Twelve levers turn the guide vanes of a water turbine. Each is moved by a link, and this pin joins the two.

- The lever is 20 mm thick, with a 16 mm hole. The pin must stay fast in it.
- The link lies 2.8 mm below the lever. It is 20 mm thick and swings on the pin by about 25°, in a dry bush of 16 mm bore.
- A moving steel ring passes 23 mm below the lever's underside. The pin must not touch it.
- Above the lever there is free room to 36 mm from the pin's axis.
- If a vane jams, a safety pin in its lever breaks at about 450 N m. The link acts 105 mm from the vane's axis, partly at a slant. Take 5 kN across the pin.
- No grease. Damp air and dripping water.
- 360 a year.

A dry bush wears quickly on a rusty pin, and nobody greases this joint. So I turn the pin from 420 stainless bar and passivate it.

It has three steps. The middle one is 16.04 mm thick and 20 mm long, and is pressed into the lever's 16 mm hole. The lower one is 15.94 mm, so the bush turns freely on it. A head of 22 × 5 mm stops the pin at the right depth when it is pressed in from above.

The lower step is 21 mm long. It fills 18.2 mm of the bush and ends 2 mm above the moving ring.

The pin is held at one end only, so bending decides its thickness. From the lever's face to the middle of the loaded length is 2.8 + 9.1 = 11.9 mm. 5,000 N × 11.9 mm on a 15.94 mm section gives 150 MPa, which the steel bears without yielding. The safety pin therefore breaks first, as it should.

The model, in build123d:

```python
"""Lever pin."""

from build123d import *

PRESS = 0.04
SLIP = 0.06
LEVER_Z = 298
LEVER_T = 40
ARM_T = 20
PIN_D = 16
RING_Z = 245
RING_T = 30
RING_TOP = RING_Z + RING_T


def outline(corners):
    """A sketch through corners (x, y) or (x, y, radius)."""
    with BuildSketch(mode=Mode.PRIVATE) as sketch:
        Polygon(*(corner[:2] for corner in corners), align=None)
        for x, y, r in (corner for corner in corners if corner[2:] and corner[2]):
            fillet(sketch.vertices().sort_by_distance((x, y, 0))[0], r)
    return sketch.sketch


def turned(profile, mode=Mode.ADD):
    return revolve(Plane.XZ * outline(profile), Axis.Z, mode=mode)


def stepped(start, steps, edge=1):
    """A shaft's profile from (diameter, end) of each step, with chamfered shoulders."""
    profile, radii = [(0, start)], [0, *(d / 2 for d, _ in steps), 0]
    for k, (d, end) in enumerate(steps):
        r = d / 2
        for z, way, other in ((start, 1, radii[k]), (end, -1, radii[k + 2])):
            c = min(edge, (r - other) / 2)
            profile += [(r - c, z), (r, z + way * c)][::way] if c > 0.2 else [(r, z)]
        start = end
    return [*profile, (0, start)]


top = LEVER_T - ARM_T
with BuildPart() as pin:
    turned(stepped(RING_TOP + 2 - LEVER_Z, [(PIN_D - SLIP, 0), (PIN_D + PRESS, top), (22, top + 5)], 0.5))

result = pin.part
```
